A drone stands on four feet at the corners of its battery floor, a 2 mm plate whose underside is 6 mm above the ground.

Datum: the axis of the corner's post; y outward along the lobe, mm.
- Floor lobe: half width 9.8 at y = 10.5, tapering to 3.1 at y = 28, corners rounded by 6 and 2.5.
- An M2 screw enters the post from below through a steel sleeve, 4 in diameter and 2 long, standing against the floor's underside. A steel washer, 5 in diameter, lies between the screw's head and the sleeve. Below the floor, the screw must clamp only steel.
- Bought rubber pad, 10 in diameter and 3 high, centred at y = 25.6 and standing on the ground.
- Worst landing: about 150 N up through one pad. The load should reach the floor without passing through the screw.
- It must be replaceable with one screw.
- 600 a year; grass, sand and gravel.

The pad lies under the floor's lobe, so the foot is a shoe that slides over the lobe from outside. A landing then presses pad, shoe and floor together, and the screw carries none of it. The shoe is sintered in PA12, which makes the closed pocket without a core.

Between pad and floor there is 3 mm of plastic. At 150 N on the pad's 78 mm² it sees 1.9 MPa. The pad is glued into a shallow flat seat, 10.2 mm across, which holds its edge as well as its face. Sintered PA12 needs about 0.8 mm, so the toe reaches out to y = 32.2, where the seat's rim is 0.8 to 1.2 mm thick. A toe 0.8 mm shorter would leave it only 0 to 0.4 mm.

The pocket follows the lobe with 0.25 mm of play. A roof 1 to 1.7 mm thick covers the lobe's outer end and stops the shoe dropping off. Further in, the top is open, which saves plastic.

A tab 1.7 mm thick and 8 mm wide runs back under the floor and rings the sleeve with a 4.2 mm hole. It is there only to stop the shoe sliding out. The washer overlaps it by 0.4 mm all round, so a tab as thick as the sleeve is long would be clamped in the sleeve's place if it were sintered 0.2 mm too thick. At 1.7 mm, such a tab is still 0.1 mm thinner than the sleeve is long, and the screw clamps only steel.

The part in CadQuery (millimetres):

```python
"""Foot. About the cage post, the one at the floor's corner, with z = 0 on the ground and the lobe pointing to -y: a shoe that slides over the floor's lobe, so that the pad bears on the floor. A tab round a steel sleeve keeps it on."""

import math
import cadquery as cq

PLATE = 2
FLOOR_Z = 6
FOOT_LOBE = [(9.8, -10.5, 6), (3.1, -28, 2.5)]  # about the cage post
LOBE_HOLE_AT = 11.5
TOE_Y, PAD_D, PAD_H, FOOT_TAB, FOOT_PLAY = -25.6, 10, 3, 1.7, 0.25  # the tab is thinner than the sleeve is long, 2, so that the screw clamps only steel
FOOT_PLAN = [(11.4, -9.4, 1), (10.9, -14, 8), (4.9, -32.2, 4.8)]  # the toe leaves the pad's seat a rim of at least 0.8
FOOT_LEVELS = [(2.2, 0.7, 3.6), (2.7, 0.35, 2.4), (3.7, 0.1, 1.2), (5.5, 0, 0.3), (7.8, 0, 0), (10.3, 0, 0)]  # z, and how far toe and heel draw in
FOOT_SIDE = [(-33, 1.8), (-8, 3.8), (-8, 10.9), (-33, 9)]  # y, z: sole and top both rise toward the heel
FOOT_MOUTH, TAB_W, SLEEVE_D = 20.7, 8, 4  # where the floor's lobe goes in


def both_sides(half):
    """A whole outline from its one half."""
    return [*[(-x, y, r) for x, y, r in half], *half[::-1]]


def outline(corners):
    """A face bounded by straights and arcs, from corners (x, y, radius)."""
    arcs = []
    for before, (x, y, r), after in zip(corners[-1:] + corners, corners, corners[1:] + corners[:1]):
        corner = cq.Vector(x, y)
        back, on = (cq.Vector(*before[:2]) - corner).normalized(), (cq.Vector(*after[:2]) - corner).normalized()
        reach = r / math.tan(math.acos(back.dot(on)) / 2)
        arcs.append(cq.Edge.makeTangentArc(corner + back * reach, back * -1, corner + on * reach))
    edges = []
    for arc, following in zip(arcs, arcs[1:] + arcs[:1]):
        edges += [arc, cq.Edge.makeLine(arc.endPoint(), following.startPoint())]
    return cq.Face.makeFromWires(cq.Wire.assembleEdges(edges))


(heel_x, heel_y, heel_r), (side_x, side_y, side_r), (toe_x, toe_y, toe_r) = FOOT_PLAN
plans = [outline(both_sides([(heel_x - toe - heel / 4, heel_y - heel, heel_r), (side_x - toe - heel / 4, side_y - heel, side_r), (toe_x - toe * 0.7, toe_y + toe, toe_r - toe)]))
         .moved(cq.Location((0, 0, z)))
         for z, toe, heel in FOOT_LEVELS]
root, flank, tip = (FOOT_LOBE[0][0] + 1.6, -5, 1), *[(x + FOOT_PLAY, y - FOOT_PLAY, r) for x, y, r in FOOT_LOBE]
lobe = cq.Sketch().face(outline(both_sides([root, flank, tip])).outerWire())

side = cq.Workplane("YZ").polyline(FOOT_SIDE).close().extrude(heel_x + 1, both=True)
foot = cq.Workplane(obj=cq.Solid.makeLoft([plan.outerWire() for plan in plans])).intersect(side)
foot = foot.faces(">Z").edges().fillet(0.6)

tab = (
    cq.Workplane("XY", origin=(0, 0, FLOOR_Z - FOOT_TAB))
    .moveTo(0, -LOBE_HOLE_AT / 2)
    .slot2D(LOBE_HOLE_AT + TAB_W, TAB_W, 90)
    .moveTo(0, 0)
    .circle(SLEEVE_D / 2 + 0.1)
    .extrude(FOOT_TAB)
)
slit = cq.Workplane("XY", origin=(0, 0, FLOOR_Z)).placeSketch(lobe).extrude(PLATE + FOOT_PLAY)

# open above, as far as the mouth's wavy edge
mouth = (
    lobe.copy()
    .push([(0, -FOOT_MOUTH - 10)])
    .rect(2 * heel_x, 20, mode="s")
    .reset()
    .push([(0, -FOOT_MOUTH - 3)])
    .circle(4, mode="s")
    .reset()
    .vertices("<Y")
    .fillet(1.5)
    .reset()
)
opening = cq.Workplane("XY", origin=(0, 0, FLOOR_Z + PLATE)).placeSketch(mouth).extrude(5)

# the pad's flat seat
seat = cq.Workplane("XY").moveTo(0, TOE_Y).circle(PAD_D / 2 + 0.1).extrude(PAD_H)

result = foot.union(tab).cut(slit).cut(opening).cut(seat)
```
